Design the holder that guides a crawler's battery home when it is pushed in blind from the front. The pack is 110 × 76 × 24 mm and weighs 0.32 kg; its underside runs 9 mm above the bay floor and its rear end stops 5 mm ahead of the box wall. It enters through a port 80 mm wide, whose lower edge is 7.6 mm above the floor and about 109 mm ahead of the box wall. A hatch lined with foam closes the port and keeps the pack from sliding forward. The floor has four 3.4 mm holes, 18 and 88 mm ahead of that wall and 28 mm to each side. Cables pass 40 mm above the floor. The holder itself is lowered through a 99 × 88 mm opening. Slopes reach 25°; build 50 a year.

A sleeve with a flared mouth and a closed back would need a complicated mould, so it is sintered in PA12, which at 50 a year needs no tool.

The sleeve has 2 mm walls and 0.6 mm play at the pack's sides and top. Over the first 5 mm the mouth widens by 3 mm on every side, to 83.2 mm. That is wider than the 80 mm port, so a pack that enters off-centre meets a slope and not an edge. The flare measures 86 mm outside and the whole holder is 95 mm long, which still passes the opening.

Two skids, 10 mm wide, lift the pack to its height and stand over the floor holes. Each has two blind holes for M3 heat-set inserts. Roof and floor have 73 × 42 mm windows, which save powder and weight. The back wall stops the pack.

The part in build123d (millimetres):

```python
"""Battery cradle. An open sleeve on two skids; the pack slides in from the hatch, through a flared mouth.

The front is toward -x; the box wall stands at x = -32, and the top of the bay floor lies at z = 29.
"""

from build123d import *

LOW = (Align.CENTER, Align.CENTER, Align.MIN)
SIDES = (-1, 1)  # left, right
INSERT_D, INSERT_L = 4, 4  # M3 heat-set insert
SHEET = 2
BELLY = 27
BOX_FRONT = -32
BOX_REAR = 161
BOX_L = BOX_REAR - BOX_FRONT
BAY_TOP = 89
BATTERY = (110, 76, 24)
BATTERY_X = -92
BATTERY_Z = 38
CRADLE_FRONT, CRADLE_WALL, CRADLE_PLAY, CRADLE_RIB = -130, 2, 0.6, 10
FLARE_L, FLARE, FLARE_LIP = 5, 3, 1.4  # the cradle's mouth opens at 31 degrees, to more than the port's width
CRADLE_SCREWS = [(x, y) for x in (-120, -50) for y in (-28, 28)]

back, floor = BATTERY_X + BATTERY[0] / 2, BELLY + SHEET
wide, top = BATTERY[1] + 2 * CRADLE_PLAY, BATTERY_Z + BATTERY[2] + CRADLE_PLAY
high, middle = top - BATTERY_Z, (BATTERY_Z + top) / 2
with BuildPart() as cradle:
    with Locations((CRADLE_FRONT, 0, floor)):
        Box(back + CRADLE_WALL - CRADLE_FRONT, wide + 2 * CRADLE_WALL, top + CRADLE_WALL - floor, align=(Align.MIN, Align.CENTER, Align.MIN))
    skid = CRADLE_SCREWS[1][1]
    with Locations((BATTERY_X, 0, floor)):
        Box(BOX_L, 2 * skid - CRADLE_RIB, BATTERY_Z - floor - CRADLE_WALL, align=LOW, mode=Mode.SUBTRACT)
    with Locations(*[(BATTERY_X, s * (skid + 1.5 * CRADLE_RIB), floor) for s in SIDES]):
        Box(BOX_L, 2 * CRADLE_RIB, BATTERY_Z - floor - CRADLE_WALL, align=LOW, mode=Mode.SUBTRACT)
    with Locations((CRADLE_FRONT, 0, middle)):
        Box(FLARE_L, wide + 2 * (FLARE + FLARE_LIP), high + 2 * (FLARE + FLARE_LIP), align=(Align.MIN, Align.CENTER, Align.CENTER))
    for x, grow in ((CRADLE_FRONT, FLARE), (CRADLE_FRONT + FLARE_L, 0), (back, 0)):
        with BuildSketch(Plane.YZ.offset(x)):
            with Locations((0, middle)):
                Rectangle(wide + 2 * grow, high + 2 * grow)
    loft(ruled=True, mode=Mode.SUBTRACT)
    with BuildSketch():
        with Locations(((CRADLE_FRONT + back) / 2, 0)):
            RectangleRounded(back - CRADLE_FRONT - 2 * CRADLE_RIB, 2 * skid - CRADLE_RIB - 2 * CRADLE_WALL, 5)
    extrude(amount=BAY_TOP, mode=Mode.SUBTRACT)
    with Locations(*[Location((*p, floor), (180, 0, 0)) for p in CRADLE_SCREWS]):
        Hole(INSERT_D / 2, INSERT_L + 2)

result = cradle.part
```
